Three hose ports are needed on each furnace vessel, 180 a year. Two carry cooling water, one lets in gas.

- Each takes a push-in hose fitting: G1/8 thread 8 long, bore 6, hexagon 17 across flats and 8 high. A spanner must reach the hexagon.
- Each stands on a steel plate 6.35 thick with a 12 mm hole. Datum: the plate's face on the hose side.
- Water ports: a flange lies flat against the plate's other face, with its water channel over the hole. A frame rail passes 23 below the port's axis and ends 25.7 from the datum. A ledge under the rail, 58 below the axis, reaches 37.7 from the datum. The vessel's floor lies 17.1 above the axis.
- Gas port: it points down from the vessel's floor, between two stiffening bars that stand 35 from the datum.
- Water comes from a chiller, with a rust inhibitor, at 2 bar, tested at 4. The gas port sees full vacuum. Both must stay leak-tight for the furnace's life.

A permanent, leak-tight port on a steel plate is best welded, so this is a weld socket turned from S235 bar.

- **Length 45:** this brings the hexagon out to where a spanner can turn. The mouth stands 10 beyond the 35 mm bars at the gas port, and 19 behind the frame rail and 7 behind its ledge at the water ports. There the spanner goes on from below, as the floor leaves only 7 over the hexagon's corners.
- **Spigot 11.8 x 6:** it centres the socket in the 12 mm hole for welding. It ends 0.35 short of the plate's far face. The water sockets are welded all round from both sides while the plate is loose, and the far weld is ground flush, so the flange still lies flat there.
- **Thread:** G1/8, 14 deep. The fitting uses 8 and the rest is run-out for the tap.
- **Bore 7:** wider than the fitting's 6, so the socket does not throttle the flow.
- **Outside 16:** leaves 3.1 of wall round the thread.

Paint is kept out of the thread.

The model, in CadQuery:

```python
"""Small socket."""

import cadquery as cq

G1_8 = (9.728, 0.907)
EDGE = 0.5
SMALL_SOCKET = (16, 45, 12, 7, 14)
SPIGOT_L = 6
size = SMALL_SOCKET
thread = G1_8

outside, length, spigot, bore, tapped = size
boss = (
    cq.Workplane("XY")
    .circle(outside / 2)
    .extrude(length)
    .faces("<Z")
    .workplane()
    .circle(spigot / 2 - 0.1)
    .extrude(SPIGOT_L)
    .faces("<Z or >Z")
    .edges()
    .chamfer(EDGE)
    .faces(">Z")
    .workplane()
    .cboreHole(bore, thread[0], tapped)
)

result = boss
```
